In a bench shaker, the tube carrier hangs on two parallel upright spring leaves, and this part ties their fixed ends together with the facing surfaces 94.4 mm apart; 2,000 are needed a year. Each leaf end offers a clamping area 15 mm long and 30 mm high with two 5.1 mm holes on its centreline, 16 mm apart one above the other, and the front leaf is clamped between this part and a 15 mm wide spacer of the frame, which carries everything. A counterweight passes 9.5 mm from that centreline on one side, and another leaf stands 14.5 mm away on the other and comes up to 1.5 mm nearer; each clamped leaf brings up to 60 N downward, acting 70.5 mm beside its holes, while the part swings 1.5 mm to either side at up to 3,000 cycles a minute in a dry case.

The bar has to hold two leaves parallel while it is shaken, so I make it a plain 15 × 30 mm aluminium bar that fills the clamping areas. It is sawn from flat stock, and both ends are faced to give 94.4 mm, because these two faces set the leaves' distance and direction.

The rear leaf twists the bar with 60 × 70.5 = 4,230 N mm. That gives 4,230 / (0.246 × 30 × 15²) = 2.5 MPa, so stiffness and clamping area decide the section, not strength. The 15 mm width leaves 2 mm to the counterweight.

In aluminium the bar weighs 94.4 × 15 × 30 × 0.0027 = 115 g. Steel would add about 220 g to what swings, and so 0.22 × 314² × 0.0015 = 33 N to the shaking force.

Each end has two M5 threads, 16 mm apart. They are 13 mm deep, or 2.6 diameters, since threads in aluminium are weaker than the steel screws. The drill goes on to 16 mm for the tap's lead.

The model, in CadQuery:

```python
"""Side bar."""

import cadquery as cq

LEAF_FREE = 126
LEAF_H = 30
LEAF_T = 0.8
BAR = 15
CLAMP_PITCH = 16
CLAMP_TAP = (13, 16)
SIDE_L = LEAF_FREE - 2 * (BAR + LEAF_T)
TAP_DRILL = {3: 2.5, 4: 3.3, 5: 4.2}

length = SIDE_L
thread, depth = CLAMP_TAP

result = cq.Workplane("XY").box(length, BAR, LEAF_H)
for end in (">X", "<X"):
    result = (
        result.faces(end)
        .workplane(origin=(0, 0, 0))
        .pushPoints([(0, -CLAMP_PITCH / 2), (0, CLAMP_PITCH / 2)])
        .cboreHole(TAP_DRILL[5], 5, thread, depth)
    )
```
